On the side of a paint sprayer's cart, a control box (about 2.5 kg) and a paint filter (about 2 kg) need a common support that survives bumps of 3 g. It fastens to a vertical steel face by three M6 threads in a level row, 34 mm apart; the middle one is the datum. The box's back has M6 threads 15 mm behind and 34 mm up, 105 behind and 34 up, and 75 behind and 64 up. The filter stands upright 81 mm ahead, its underside 15 mm up and its axis 78 mm out from the box's back, with two M6 threads 20 mm inboard of its axis and 8 mm to each side. A drain valve 20 mm across hangs from it, 13.5 mm behind the axis. Box lid and filter are rigidly piped together and must come off as one for service. 600 a year.

Since box and filter are piped together, they should not move against each other. One piece holds both: 4 mm S235 sheet, cut by laser, with the filter's shelf folded out at a 4 mm inside radius, then painted. Two separate brackets would add a joint and its tolerance.

The shelf is 62 mm wide and reaches 108 mm out from the plate's outer face. A 22 mm slot, open at its outer end, lets the drain valve pass. With the screws out, the filter, its valve and the box's lid slide off outward together, and no paint joint has to be opened.

A relief beside the fold lets the sheet bend cleanly, but leaves a neck 21 mm high. The filter at 3 g twists it with 59 N × 80 mm = 4.7 N m, which is 3 × 4700 / (21 × 4²) = 42 MPa of shear, well within mild steel. All screw holes are 6.6 mm, for some adjustment.

The part in OpenSCAD (millimetres):

```openscad
/*
Control bracket, drawn where it sits on the cart: the middle M6 thread in the steel face, the datum, is at (-132, -249, 440).
-X points outward, -Y ahead and Z up.
*/

$fn = 96;

SIDES = [1, -1];  // mirrors the box's two lower holes about its middle
PLATE = 4;
ANGLE_Y = -249;
ANGLE_X = 132;
ANGLE_PITCH = 34;
ANGLE_HOLE_Z = 440;
CONTROL_Y = -189;
CONTROL_Z = 504;
CONTROL_L = 62;
SINK_PORT = [-24, 16];
FILTER_Y = -330;
FILTER_PORT = 25;
SHELF_Y = [-360, -298];
SHELF_END = -244;
SHELF_SLOT = 22;
RISER = 13.5;
eps = 0.01;

FILTER_HOLES = [[20, 8], [20, -8]];
CONTROL_HOLES = [for (side = SIDES) [side * 45, -30], [-15, 0]];
ANGLE_HOLES = [for (k = [-1:1]) ANGLE_Y + k * ANGLE_PITCH];
BRACKET_X = -ANGLE_X - PLATE;
FILTER_X = BRACKET_X - CONTROL_L - SINK_PORT[1];
SHELF_Z = CONTROL_Z + SINK_PORT[0] - FILTER_PORT;

BRACKET = [
    [SHELF_Y[0], 420], [-200, 420], [-130, 464], [-130, 520], [-160, 520], [-256, 486], [-284, 455],
    [SHELF_Y[1] + 5, 455], [SHELF_Y[1] + 5, SHELF_Z - 14],
    [SHELF_Y[1], SHELF_Z - 14], [SHELF_Y[1], SHELF_Z - 2 * PLATE], [SHELF_Y[0], SHELF_Z - 2 * PLATE]
];
BRACKET_HOLES = [
    for (y = ANGLE_HOLES) [y, ANGLE_HOLE_Z],
    for (p = CONTROL_HOLES) [CONTROL_Y - p[0], CONTROL_Z + p[1]]
];
SHELF_HOLES = [for (p = FILTER_HOLES) [FILTER_X + p[0], FILTER_Y + p[1]]];

function arc(centre, r, from, to, steps = $fn / 4) =
    [for (i = [0:steps]) let (a = from + (to - from) * i / steps) centre + r * [cos(a), sin(a)]];

module plate() {
    translate([BRACKET_X, 0, 0])
        rotate([90, 0, 90])
            linear_extrude(PLATE)
                difference() {
                    polygon(BRACKET);
                    for (p = BRACKET_HOLES) translate(p) circle(d = 6.6);
                }
}

// Folded shelf, with an inside radius of PLATE
module shelf() {
    bend = [BRACKET_X - PLATE, SHELF_Z - 2 * PLATE];
    translate([0, SHELF_Y[1], 0])
        rotate([90, 0, 0])
            linear_extrude(SHELF_Y[1] - SHELF_Y[0])
                polygon(concat(
                    [[BRACKET_X, SHELF_Z - 12]],
                    arc(bend, PLATE, 0, 90),
                    [[SHELF_END, SHELF_Z - PLATE], [SHELF_END, SHELF_Z]],
                    arc(bend, 2 * PLATE, 90, 0),
                    [[BRACKET_X + PLATE, SHELF_Z - 12]]
                ));
}

module shelf_holes() {
    for (p = SHELF_HOLES)
        translate([p[0], p[1], SHELF_Z - PLATE - eps])
            cylinder(d = 6.6, h = PLATE + 2 * eps);
}

// With their screws out, filter, drain valve and the control's lid slide off together
module shelf_slot() {
    hull()
        for (x = [FILTER_X, SHELF_END])
            translate([x, FILTER_Y + RISER, SHELF_Z - PLATE - eps])
                cylinder(d = SHELF_SLOT, h = PLATE + 2 * eps);
}

difference() {
    union() {
        plate();
        shelf();
    }
    shelf_holes();
    shelf_slot();
}
```
